Background: a vibrating bowl lifts loose wheels from its floor to an outlet. This part is the path they climb.

- Wheels: 40 mm in diameter, 18 mm thick. They should leave lying flat, one behind the other.
- The bowl's wall is a stainless cylinder, 460 mm inside. The path runs along it.
- The path's upper face starts level with the floor's rim, which is notched over the first 20 degrees to let the path in. The outlet's floor is 113 mm higher, directly above the start, and wheels must not meet an upward step there.
- Seen from above, they travel clockwise.
- Below the path, a wheel standing on edge must pass.
- The bowl twists 0.2 degrees each way at 50 Hz.
- In the middle, a cone of 364 mm diameter stays free.

Need: 40 a year.

The wheel sets the width. At 45 mm the path carries one 40 mm wheel lying flat and has no room for a second beside it.

Two turns at a pitch of 57 mm rise 114 mm, so wheels step down 1 mm onto the outlet. The slope is only 2.5 degrees on the mean radius of 207 mm. Between the turns 54 mm stay open, enough for a wheel on edge. A single turn would climb twice as steeply.

Flat bar of 45 x 3 mm can't be rolled on edge this tightly: its inner edge would have to shorten by 11%, and would buckle. I take 3 mm sheet of 304, cut into two slit rings, 370.7 mm inside and 460.7 mm outside, which are pulled out into left-hand turns and butt-welded end to end, flush on top. It welds to the stainless wall and needs no paint, which the wheels would rub off. Its outer edge stays 0.05 mm inside the wall, close enough to weld, and its inner edge 3 mm clear of the cone.

The part in CadQuery (millimetres):

```python
"""Bowl spiral. The origin is on the bowl's axis, half the path's thickness below the floor's rim."""

import math

import cadquery as cq

RIGHT = cq.Vector(1, 0, 0)
BOWL_R = 230
SPIRAL_W = 45
SPIRAL_T = 3
SPIRAL_PITCH = 57
SPIRAL_TURNS = 2
SPIRAL_R = BOWL_R - SPIRAL_W / 2 - 0.05

line = cq.Wire.makeHelix(SPIRAL_PITCH, SPIRAL_PITCH * SPIRAL_TURNS, SPIRAL_R, lefthand=True)
start = cq.Plane(
    origin=(SPIRAL_R, 0, 0),
    xDir=RIGHT,
    normal=(0, -2 * math.pi * SPIRAL_R, SPIRAL_PITCH),
)

result = cq.Workplane(start).rect(SPIRAL_W, SPIRAL_T).sweep(line, isFrenet=True)
```
